A cleaning robot drives on two of these, 120,000 a year, over hard floors, rugs and 10 mm sills. The wheel hub is 16 mm wide, 58 mm in diameter at its inboard face, with 1° of taper toward the other face, and has six ribs, 4 mm wide and 0.9 mm high, that run 13 mm from the inboard face; the floor lies 33 mm below the axle. Each carries about 8.8 N, turns at 85 rpm, takes up to 0.6 N·m at stall, and has 1.45 mm of free room inboard (at its top, where the wheel hood leans in), 1.5 mm outboard and a mudguard at a radius of 34.5 mm.

Grip decides on a sill, so the tread is soft TPE with lugs. It is injection moulded over the hub and needs no fitting. The six ribs become keys: at 0.6 N·m each takes about 3.4 N, so the torque doesn't hang on adhesion alone.

The outer diameter is 66 mm, as the axle's height demands, and leaves 1.5 mm to the mudguard. Under the lugs the band is about 2.5 mm thick.

There are two rows of 24 lugs, 1.5 mm high and 4 mm wide at the top, staggered by half a pitch. A lug top comes round every 4.3 mm of travel, so the tyre has almost unbroken support and runs quietly on hard floors.

The mould parts between the rows. Each half draws its own lugs straight off along the axle, without slides.

The model, in build123d:

```python
"""Tyre. Two staggered rows of lugs; it is moulded over the hub."""

from build123d import *

DRAFT = 1
WHEEL_D = 66
WHEEL_W = 16
RIM_D = 58
LUGS = 24
LUG_H = 1.5


def rect(x0, x1, y0, y1, r=0):
    with BuildSketch() as s:
        with Locations(((x0 + x1) / 2, (y0 + y1) / 2)):
            RectangleRounded(abs(x1 - x0), abs(y1 - y0), r) if r else Rectangle(abs(x1 - x0), abs(y1 - y0))
    return s.sketch


def oblong(w, h, r=0, at=(0, 0)):
    return rect(at[0] - w / 2, at[0] + w / 2, at[1] - h / 2, at[1] + h / 2, r)


def disc(d, *centres):
    with BuildSketch() as s:
        with Locations(*(centres or [(0, 0)])):
            Circle(d / 2)
    return s.sketch


def poly(*corners):
    area = sum(a[0] * b[1] - a[1] * b[0] for a, b in zip(corners, corners[1:] + corners[:1]))
    with BuildSketch() as s:
        Polygon(*(corners if area > 0 else corners[::-1]), align=None)
    return s.sketch


def pad(outline, z0, z1, draft=0, mode=Mode.ADD, plane=Plane.XY, r=0):
    """Extrudes a sketch from z0 to z1; with draft it narrows toward z1, and r rounds the edges there."""
    way = (0, 0, abs(z1 - z0))
    solids = [Solid.extrude_taper(f, way, draft) if draft else Solid.extrude(f, way) for f in outline.faces()]
    if r:
        solids = [solid.fillet(r, solid.faces().sort_by(Axis.Z)[-1].edges()) for solid in solids]
    add([plane.offset(z0).location * (solid if z1 > z0 else solid.mirror(Plane.XY)) for solid in solids], mode=mode)


def keep(outline, z0, z1, draft=0, plane=Plane.XY):
    pad(outline, z0, z1, draft, Mode.INTERSECT, plane)


def rim(mode):
    """The hub's outside; six ribs key the tyre."""
    pad(disc(RIM_D), 0, WHEEL_W, DRAFT, mode)
    with PolarLocations(RIM_D / 2 - 0.2, 6, 30):
        pad(oblong(2.2, 4), 0, WHEEL_W - 3, DRAFT, mode)


root = WHEEL_D / 2 - LUG_H
with BuildPart() as tyre:
    pad(disc(2 * root), 0, WHEEL_W)
    for row in (0, 1):
        with PolarLocations(0, LUGS, 180 / LUGS * row):
            pad(poly((root - 1, -2.9), (WHEEL_D / 2, -2), (WHEEL_D / 2, 2), (root - 1, 2.9)), row * WHEEL_W / 2, (row + 1) * WHEEL_W / 2)
    keep(disc(WHEEL_D), 0, WHEEL_W)
    rim(Mode.SUBTRACT)

result = tyre.part
```
